This is the low nose cover of a ward delivery robot, 200 a year, wiped with disinfectant. Heights are from the floor, distances ahead of the drive axle. It meets side covers 556 mm apart outside, at 235 mm, and must stay within 500 mm. Two posts with M4 threads end at 150 mm height, 305 mm ahead and 226 mm either side of the middle. A scanner body 60 mm square rises through the top at 389 mm. Behind it the top ends at an upright wall of 340 mm radius, centred 5 mm ahead of the axle. A rubber bumper takes three M4 screws at 50 mm height, in the middle and 180 mm either side, and has one lead, at the same height and 40 mm to the robot's right of the middle; other parts carry its impact. Lamps inside shine through both front corners at 109 mm height, behind a clear strip 38 mm high laid on the outside.

One skin has to wrap the nose and both corners, and 200 a year don't pay for an injection mould. I vacuum form it in ABS, to a wall of 3 mm, and paint it.

The tool leaves through the open back, so the sides and the top both spread by 1.5 degrees toward it. The front is bowed at 600 mm radius, the corners are 101 mm and the top edge 14 mm, so the sheet has no sharp edge to thin over. It still stretches far: about 206,000 mm² of skin, before trimming, is drawn from a mouth of 556 x 117 mm, or 65,000 mm², and ends on average at a third of the sheet's thickness. A 3 mm wall therefore takes 10 mm sheet. Two covers are formed at once, lower edge to lower edge, which makes the mouth 234 mm high for a draw of 229 mm. The corners come out thinnest, and are to be measured on the first pair. The lower edge clears the floor by 38 mm.

The scanner's opening is 76 mm square, 8 mm clear all round. A 50 mm disc cutter follows each corner from outside and dips 6 mm, which opens a lamp window 22 mm high that the clear strip covers with 8 mm to spare above and below. Bumper, lead and post holes are 4.5 mm.

The model, in build123d:

```python
"""Apron."""

from functools import cache
from math import asin, cos, degrees, radians, sin, sqrt, tan
from build123d import *

WALL = 3
SKIRT_Z = 38
RIM_END = (700, 110)
SLOT_WALL_Y = -345
SLOT_WALL_R = 340
APRON_Y, APRON_END_Y, APRON_Z, APRON_EDGE, APRON_DRAFT = -464, -235, 149, 14, 1.5  # draft
APRON_BOW, APRON_FLAT, APRON_CORNER, APRON_POST_AT = (600, 20), 4, 101, (226, -305)
LAMP_Z = 109
BUMPER_Z = 50
BULGE_Y = 456
SCANNER_Y = -389
SCANNER_HOLE = (76, 76)
SIDES = (1, -1)
UP = (0, 0, 1)
CLEAR = {3: 3.4, 4: 4.5, 5: 5.5, 6: 6.6, 8: 9}


def both(*points):
    return [(s * x, *rest) for s in SIDES for x, *rest in points]


def holes(places, d, depth=None):
    with Locations(*places):
        Hole(d / 2, depth)


def level(z):
    return Plane.XY.offset(z)


def sag(radius, x):
    return radius - sqrt(radius**2 - x**2)


def keep_box(x=(-400, 400), y=(-600, 600), z=(0, 1300), mode=Mode.INTERSECT):
    with Locations((x[0], y[0], z[0])):
        Box(x[1] - x[0], y[1] - y[0], z[1] - z[0], align=Align.MIN, mode=mode)


def apron_line(out=0, end_y=APRON_END_Y, turn=90 - APRON_DRAFT):
    """The apron's left half in plan, from the middle round the corner, moved out by so much."""
    with BuildLine() as line:
        bow = JernArc((0, APRON_Y - out), (1, 0), APRON_BOW[0] + out, APRON_BOW[1])
        flat = PolarLine(bow @ 1, APRON_FLAT, APRON_BOW[1])
        corner = JernArc(flat @ 1, flat % 1, APRON_CORNER + out, turn - APRON_BOW[1])
        if end_y:
            PolarLine(corner @ 1, (end_y - (corner @ 1).Y) / sin(radians(turn)), turn)
    return line.wire()


def apron_plan(out=0, end_y=APRON_END_Y, z=0):
    half = apron_line(out, end_y)
    end = half.vertices().sort_by(Axis.Y)[-1]
    with BuildSketch(level(z)) as outline:
        with BuildLine():
            add(half)
            mirror(half, Plane.YZ)
            Line((end.X, end.Y), (-end.X, end.Y))
        make_face()
    return outline.sketch


@cache
def apron_body(t):
    with BuildPart() as body:
        extrude(apron_plan(-t, APRON_END_Y + 20), 200, dir=(0, 0, 1))
        split(bisect_by=Plane((0, APRON_Y, APRON_Z - t), z_dir=(0, -sin(radians(APRON_DRAFT)), cos(radians(APRON_DRAFT)))), keep=Keep.BOTTOM)
        fillet(body.edges().filter_by(lambda e: e.bounding_box().min.Z > 100 and e.center().Y < APRON_END_Y), APRON_EDGE - t)
    return body.part


def bow_frame(nose, bow, x, z, lean=0):
    """A frame on a front that is bowed so, at x and z; its z points out."""
    turn = degrees(asin(x / bow))
    return Location((0, nose, z), (-lean, 0, 0)) * Location((x, sag(bow, x), 0), (0, 0, turn)) * Rot(90, 0, 0)


def hollow(body):
    add(body(0))
    add(body(WALL), mode=Mode.SUBTRACT)


FRONT_BUMPER_SCREWS = [bow_frame(APRON_Y, APRON_BOW[0], x, BUMPER_Z) for x in (-180, 0, 180)]
BUMPER_LEADS = bow_frame(APRON_Y, APRON_BOW[0], -40, BUMPER_Z), Rot(0, 0, 180) * bow_frame(-BULGE_Y, RIM_END[0], 40, BUMPER_Z)
LAMP_WINDOW = (50, 6, 22, (0.52, 0.9))  # saw's diameter, how deep it dips, window's height, and its ends along the apron's half
APRON_POST_POINTS = both(APRON_POST_AT)


def lamp_saw_path():
    saw, dip, _, ends = LAMP_WINDOW
    return apron_line(saw / 2 - dip).trim(*ends)


def apron_top(y):
    return APRON_Z + (y - APRON_Y) * tan(radians(APRON_DRAFT))


def apron_cuts():
    """The slot's wall and the scanner, as seen from above."""
    with BuildSketch(level(APRON_Z - 10)) as cuts:
        with Locations((0, SLOT_WALL_Y + SLOT_WALL_R)):
            Circle(SLOT_WALL_R)
        with Locations((0, SCANNER_Y)):
            RectangleRounded(*SCANNER_HOLE, 6)
    return cuts.sketch


saw, _, height, _ = LAMP_WINDOW
with BuildPart() as cover:
    hollow(apron_body)
    keep_box(y=(-500, APRON_END_Y), z=(SKIRT_Z, 200))
    extrude(apron_cuts(), 30, dir=UP, mode=Mode.SUBTRACT)
    with BuildSketch(level(LAMP_Z)):  # windows behind the lens
        SlotArc(lamp_saw_path(), saw)
        mirror(about=Plane.YZ)
    extrude(amount=height / 2, both=True, mode=Mode.SUBTRACT)
    holes(FRONT_BUMPER_SCREWS + [BUMPER_LEADS[0]], CLEAR[4], 10)
    holes([(x, y, apron_top(y)) for x, y in APRON_POST_POINTS], CLEAR[4], 10)

result = cover.part
```
